The boiler of a toddler's wooden toy engine lies along a flat deck, in front of the cab. Distances run back from the deck's front edge, on its centre line.

- The cab's front face is at 44 mm.
- Wheels rise 7 mm above the deck on both sides, 31.6 mm apart.
- The chimney is at 11.5 mm. Its upright 7.4 mm stem is 21 mm long, and the last 2 mm enter a 7.5 mm socket in the deck.
- A dome is at 29 mm: a 4.9 mm peg, 12.5 mm long, that must show 4.5 mm.
- 3 mm wood screws come up through the deck at 21 and 35 mm and reach 15 mm above it.
- A child may pull the chimney sideways with 90 N, 9 mm above the boiler.
- It gets chewed and damp.
- 20,000 a year.

The boiler has to fill 44 mm of deck and hold the chimney against 90 N. I turn it from pine rod, 21 mm across, and varnish it clear.

A plain cylinder would touch the deck along a line. A flat 2 mm deep gives a glue face 12.3 mm wide and leaves the boiler 19 mm high, which is the chimney stem's length above the deck. The chimney's 7.5 mm hole therefore goes right through. With 21 mm of stem held, the sideways pull presses on the wood at 90/(7.4 x 21) + 6 x 90 x 19.5/(7.4 x 21²) = 3.8 MPa, and pine bears 4 to 5.

The two screw pilots are 2.1 mm across and 16 mm deep, 1 mm past the screw tips, with 3 mm of wood above. The dome's socket is 5 mm across and 8 mm deep, and stays 2.4 mm clear of the nearest pilot. The front edge has a 1.5 mm radius.

CAD program (FreeCAD, mm):

```python
"""Boiler. Lies on the x axis, front towards -x. x = 0 is 39 mm behind the deck's front edge; the deck's top is at z = -8.5."""

import FreeCAD as App
import Part
from FreeCAD import Vector

ENGINE_L = 78
CAB_X = 20
CAB_L = 30
BOILER_D, BOILER_NOSE_R = 21, 1.5
CHIMNEY_X = -27.5
CHIMNEY_STEM_D = 7.5
DOME_X = -10
DOME_D = 5
BOILER_FLAT, DOME_SOCKET = 2, 8
SCREW_PILOT_D = 2.1
SCREW_PILOT_DEPTH = 16
BOILER_SCREW_XS = (-18, -4)
BOILER_REAR_X = CAB_X - CAB_L / 2
BOILER_L = BOILER_REAR_X + ENGINE_L / 2
BOILER_H = BOILER_D - BOILER_FLAT

boiler = Part.makeCylinder(
    BOILER_D / 2, BOILER_L, Vector(BOILER_REAR_X, 0, 0), Vector(-1, 0, 0)
)
nose_edge = min(boiler.Edges, key=lambda edge: edge.CenterOfMass.x)
boiler = boiler.makeFillet(BOILER_NOSE_R, [nose_edge])

flat_z = BOILER_D / 2 - BOILER_H
below_flat = Part.makeBox(
    2 * ENGINE_L,
    2 * BOILER_D,
    BOILER_D,
    Vector(-ENGINE_L, -BOILER_D, flat_z - BOILER_D),
)
screw_pilots = [
    Part.makeCylinder(SCREW_PILOT_D / 2, SCREW_PILOT_DEPTH, Vector(x, 0, flat_z))
    for x in BOILER_SCREW_XS
]
chimney_hole = Part.makeCylinder(
    CHIMNEY_STEM_D / 2, 2 * BOILER_D, Vector(CHIMNEY_X, 0, -BOILER_D)
)
dome_socket = Part.makeCylinder(
    DOME_D / 2, 2 * DOME_SOCKET, Vector(DOME_X, 0, BOILER_D / 2 - DOME_SOCKET)
)

result = boiler.cut(below_flat)
for hole in screw_pilots + [chimney_hole, dome_socket]:
    result = result.cut(hole)

Part.show(result)
```
